We need one plate that serves as both the top deck and the belly of a small three-wheel robot. From the plate's centre, three M3 standoffs hold it 62 mm out, at 30, 150 and 270 degrees. Wheels stand at 90, 210 and 330 degrees, their inner faces 101.5 mm out.

As the top deck it carries 40 N near the middle. Either of two motor brackets must fit at each wheel corner, on four M3 screws: one with its holes 17 mm apart in rows 67.5 and 82 mm out, one with its holes 31 mm apart in rows 62.5 and 87 mm out. Controller boards need M3 holes at these places, first figure along the 210 degree line, second toward 300 degrees: (60.5, ±23), (13.5, ±36), (3.5, ±42), (45, 23) and (32.5, −22.5). Leads with 14 mm wide plugs come up through the middle. Mass matters: stay under 120 g. Used indoors, 4,000 a year.

The mass limit rules out steel of this thickness: this plate weighs 99 g in 2 mm aluminium and would weigh about 290 g in steel. Steel of 0.8 mm would come to about 115 g and pass, but sag five times as much, up to about 4 mm by the cautious sum below, so aluminium is the better choice. Stiffness is adequate: no limit on sag is set, and it should stay under 1 mm. A solid disc held all round at 62 mm would sag about 0.15 mm under 40 N; three supports and the slots add to that. Taken cautiously as three separate arms, each 62 mm long and 30 mm wide without its slot, with a third of the load at its end, the plate would sag 13.3 × 62³ / (3 × 70,000 × 20) = 0.76 mm. The stress would be 41 MPa, and even soft 5052 yields only at about 90. The real figure should lie between the two and should be measured.

The sheet is 5052, laser-cut, deburred and powder coated. One hole pattern for both positions means one part to stock.

The outline is a triangle with its corners cut off 96.1 mm from the centre, which keeps 5.4 mm from the wheels. Both bracket patterns and the eight board holes are 3.4 mm for M3 screws. A 20 mm hole in the middle lets the plugs through. Six radial slots and two along each long edge, all 3.5 mm wide, take M3 screws wherever a user wants them.

The model, in FreeCAD:

```python
"""Deck plate."""

import math
import FreeCAD as App
import Part
from FreeCAD import Vector

DRIVE_ANGLES = {"left": 210, "right": 330, "rear": 90}
COLUMN_ANGLES = (270, 30, 150)
COLUMN_R = 62
PLATE_T = 2
LONG_EDGE, SHORT_EDGE, CORNER_R = 145, 43, 4
CENTRE_HOLE = 20
M3_CLEAR = 3.4
BRACKET_HOLE_R, BRACKET_HOLE_STEP, BRACKET_HOLE_SPAN = 82, 14.5, 17
WIDE_HOLE_R, WIDE_HOLE_STEP, WIDE_HOLE_SPAN = 87, 24.5, 31  # for the bracket with holes 31 mm apart
DECK_RAY = (16.5, 49.5)
DECK_SLOT_W = 3.5
EDGE_SLOT_R, EDGE_SLOT = 58, (5.5, 51)
BOARD_HOLE_PAIRS = ((60.5, 23), (13.5, 36), (3.5, 42))  # along the left drive, to each side
BOARD_HOLES = ((45, 23), (32.5, -22.5))
SHORT_EDGE_R = (2 * LONG_EDGE + SHORT_EDGE) / (2 * math.sqrt(3))


def polar(r, degrees, across=0):
    return App.Rotation(Vector(0, 0, 1), degrees).multVec(Vector(r, across, 0))


def corner_holes(r, span, angles=DRIVE_ANGLES.values()):
    return [polar(r, a, side * span / 2) for a in angles for side in (-1, 1)]


def holes(points, diameter=M3_CLEAR):
    return [Part.makeCylinder(diameter / 2, PLATE_T, p) for p in points]


def slot(start, end):
    along = (end - start).normalize() * (DECK_SLOT_W / 2)
    side = Vector(-along.y, along.x, 0)
    wire = Part.Wire([
        Part.LineSegment(start - side, end - side).toShape(),
        Part.Arc(end - side, end + along, end + side).toShape(),
        Part.LineSegment(end + side, start + side).toShape(),
        Part.Arc(start + side, start - along, start - side).toShape(),
    ])
    return Part.Face(wire).extrude(Vector(0, 0, PLATE_T))


def plate_blank():
    """The truncated triangle with the centre hole, the standoffs' holes and the outer row of each bracket pattern."""
    corners = corner_holes(SHORT_EDGE_R, SHORT_EDGE, sorted(DRIVE_ANGLES.values()))
    blank = Part.Face(Part.makePolygon(corners + corners[:1])).extrude(Vector(0, 0, PLATE_T))
    blank = blank.makeFillet(CORNER_R, [e for e in blank.Edges if e.BoundBox.ZLength > PLATE_T / 2])
    points = [polar(COLUMN_R, a) for a in COLUMN_ANGLES]
    points += corner_holes(BRACKET_HOLE_R, BRACKET_HOLE_SPAN)
    points += corner_holes(WIDE_HOLE_R, WIDE_HOLE_SPAN)
    return blank.cut(holes([Vector(0, 0, 0)], CENTRE_HOLE) + holes(points))


blank = plate_blank()

slots = [slot(polar(DECK_RAY[0], a), polar(DECK_RAY[1], a)) for a in range(0, 360, 60) for a in [COLUMN_ANGLES[0] + a]]
slots += [
    slot(polar(EDGE_SLOT_R, a, side * EDGE_SLOT[0]), polar(EDGE_SLOT_R, a, side * EDGE_SLOT[1]))
    for a in COLUMN_ANGLES
    for side in (-1, 1)
]

points = corner_holes(BRACKET_HOLE_R - BRACKET_HOLE_STEP, BRACKET_HOLE_SPAN)
points += corner_holes(WIDE_HOLE_R - WIDE_HOLE_STEP, WIDE_HOLE_SPAN)
points += [polar(r, DRIVE_ANGLES["left"], t) for r, t in BOARD_HOLES]
points += [polar(r, DRIVE_ANGLES["left"], side * t) for r, t in BOARD_HOLE_PAIRS for side in (-1, 1)]

plate = blank.cut(slots + holes(points))

result = plate
Part.show(result)
```
